A research submarine model carries an equipment pod on its starboard flank. Design the pod's body. Stations run from its aft end, and angles go round it from the top, outboard positive.

- Two saddles with hollows of 25 mm radius hold it off the hull. Their M3 screws lie at 8 and 327, at -84°.
- The aft one is a socket screw with its head inside the body, turned by a key from outside. The fore one is a stud right through the body, with a nut outside.
- A nose closes the front: spigot 45.8 mm across and 14 mm long, bonded, with a 49 mm shoulder.
- A thin grille, 54 mm long and spanning 68°, is bonded on at 91, at 13°. Water must pass through it.
- The body floods on diving and drains when the boat is lifted out.
- Painted. One a year.

Saddles and nose call for a round body of 50 mm, which is a stock size of PVC pipe. I take the 2 mm wall, saw it to 336 mm and leave the aft end open, so that up to 0.56 kg of water runs out as the boat is lifted.

Pipe of this size varies inside, so the fore end is bored to 46.4 mm for 15 mm. The spigot then has a 0.3 mm bond line all round.

Behind the grille a window of 49 x 24 mm is milled. It leaves about 2 mm of wall all round for the adhesive. Opposite the aft screw a 4 mm hole admits the key, and opposite the fore one a 3.4 mm hole passes the stud. Two 4 mm holes near the top let air out.

CAD program (FreeCAD, mm):

```python
"""Side tube starboard: x runs forward from its aft end, and z points to the grille, 13 degrees outboard of the top. The stations in the constants start 210 mm aft of that end."""

import FreeCAD as App
import Part
from FreeCAD import Vector

FILL = 0.3  # bond line round the nose's spigot; it takes the scatter, and epoxy fills it
CLEAR = {2: 2.2, 2.5: 2.7, 3: 3.4}  # clearance holes
TUBE_AFT, TUBE_L, TUBE_R, TUBE_WALL = 210, 336, 25, 2  # PVC pipe 50 x 2
TUBE_ANGLE = 96
TUBE_SCREWS = (218, 537)
TUBE_KEY_HOLE = 4
TUBE_HOLES = [(398, 8, 4), (504, 8, 4), (528, 43, 1.5)]  # station, angle outboard, diameter
GRILLE_X = 301
GRILLE_ANGLE = 13
WINDOW_L, WINDOW_W, WINDOW_R = 49, 24, 2.5
NOSE_SPIGOT = 14
NOSE_SPIGOT_D = 45.8
NOSE_SEAT_D, NOSE_SEAT_L = NOSE_SPIGOT_D + 2 * FILL, NOSE_SPIGOT + 1  # bored: the pipe as sold is 45.2 to 46.2 inside

FORWARD = Vector(1, 0, 0)


def round_hull(x, angle, r):
    """A place at radius r round the x axis, here on the tube's wall: z points outward, x forward."""
    turn = App.Placement(Vector(x, 0, 0), App.Rotation(Vector(1, 0, 0), angle))
    return turn * App.Placement(Vector(0, 0, r), App.Rotation())


def side_tube_holes(side):
    """Place and diameter of the holes in a side tube's wall."""
    holes = TUBE_HOLES + [(x, TUBE_ANGLE - 180, CLEAR[3]) for x in TUBE_SCREWS] + [(TUBE_SCREWS[0], TUBE_ANGLE, TUBE_KEY_HOLE), (TUBE_SCREWS[1], TUBE_ANGLE, CLEAR[3])]
    return [(round_hull(x - TUBE_AFT, side * (angle - GRILLE_ANGLE), TUBE_R), d) for x, angle, d in holes]


tube = Part.makeCylinder(TUBE_R, TUBE_L, Vector(0, 0, 0), FORWARD)
tube = tube.cut(Part.makeCylinder(TUBE_R - TUBE_WALL, TUBE_L, Vector(0, 0, 0), FORWARD))
tube = tube.cut(Part.makeCylinder(NOSE_SEAT_D / 2, NOSE_SEAT_L, Vector(TUBE_L - NOSE_SEAT_L, 0, 0), FORWARD))

window = Part.makeBox(WINDOW_L, WINDOW_W, TUBE_R + 1, Vector(GRILLE_X - TUBE_AFT - WINDOW_L / 2, -WINDOW_W / 2, 0))
window = window.makeFillet(WINDOW_R, [e for e in window.Edges if e.BoundBox.ZLength > TUBE_R / 2])
tube = tube.cut(window)

for place, d in side_tube_holes(1):
    hole = Part.makeCylinder(d / 2, 3 * TUBE_WALL, Vector(0, 0, -2 * TUBE_WALL))
    tube = tube.cut(hole.transformed(place.toMatrix()))

result = tube
Part.show(result)
```
